Each end of a folding ladder's wooden rung needs a metal end fitting that turns on the pivot pin and stops the rung when it is level.

Take the pivot axis as datum.
- Rung: 22 mm across up to a shoulder 17 mm inboard, then a 17.9 mm tenon that ends 6.5 mm beyond the pivot, its edge rounded to 8.95 mm radius.
- Pin: 6 mm steel, through fitting and tenon.
- Seat in the rail: 22.5 mm wide, with its floor 11.5 mm behind the pivot and a round end wall 11.2 mm below it, or above it in the other rail, which is turned end for end. The rail's face is 16 mm inboard.

The rung swings 83° up from level, or down in the other rail, and should stop within 1° past level. Up to 2.7 kN comes on one pin, and 27 Nm on a stop. The tenon must not split. Indoors, no upkeep. Quantity: 1,000 a year.

A thimble over the whole tenon hoops the wood and gives the pin metal to bear on. I turn it from free-cutting brass bar, which runs on steel without upkeep.

Outside it is 22 mm, flush with the rung. The closed end is a ball of 11 mm radius centred on the pivot, so it swings with 0.5 mm to the floor and 0.2 mm to the end wall. At level the straight part lies 0.2 mm off that wall, and over the 16 mm to the rail's face it touches after 0.7°. The mouth is 17 mm from the pivot, so brass meets the wood over the whole stop.

The 18 mm bore leaves 2 mm walls: 2,700 / (2 × 2 × 6) = 113 MPa under the pin, which brass bears. A 6.1 mm cross hole gives running play. A 0.5 mm chamfer at the mouth clears the tenon's corner, and the drill's point is left as the bore's floor.

CAD program (CadQuery, mm):

```python
"""Rung ferrule. The pivot is at the origin, the ball toward +x."""

from math import radians, sqrt, tan
import cadquery as cq

RUNG_END_D = 22
RUNG_HOLE_D = 6.1  # through ferrule and tenon
PIVOT_X = 16  # behind the rail's face
FERRULE_L = PIVOT_X + 1  # from its mouth to the pivot
FERRULE_BORE, FERRULE_CHAMFER = 18, 0.5
FERRULE_DRILL_D, FERRULE_DRILL_ANGLE = 12, 140  # its point is the bore's floor
FERRULE_FLOOR = sqrt(FERRULE_BORE**2 - FERRULE_DRILL_D**2) / 2  # beyond the pivot
FERRULE_POINT = FERRULE_FLOOR + FERRULE_DRILL_D / 2 / tan(radians(FERRULE_DRILL_ANGLE / 2))

r, bore = RUNG_END_D / 2, FERRULE_BORE / 2
ferrule = (
    cq.Workplane("XY")
    .moveTo(0, r)
    .lineTo(-FERRULE_L, r)
    .lineTo(-FERRULE_L, bore + FERRULE_CHAMFER)
    .lineTo(FERRULE_CHAMFER - FERRULE_L, bore)
    .lineTo(0, bore)
    .tangentArcPoint((FERRULE_FLOOR, FERRULE_DRILL_D / 2), relative=False)
    .lineTo(FERRULE_POINT, 0)
    .lineTo(r, 0)
    .threePointArc((r / sqrt(2), r / sqrt(2)), (0, r))
    .close()
    .revolve(360, (0, 0, 0), (1, 0, 0))
)
rung_hole = cq.Workplane("XZ").circle(RUNG_HOLE_D / 2).extrude(RUNG_END_D, both=True)

result = ferrule.cut(rung_hole)
```
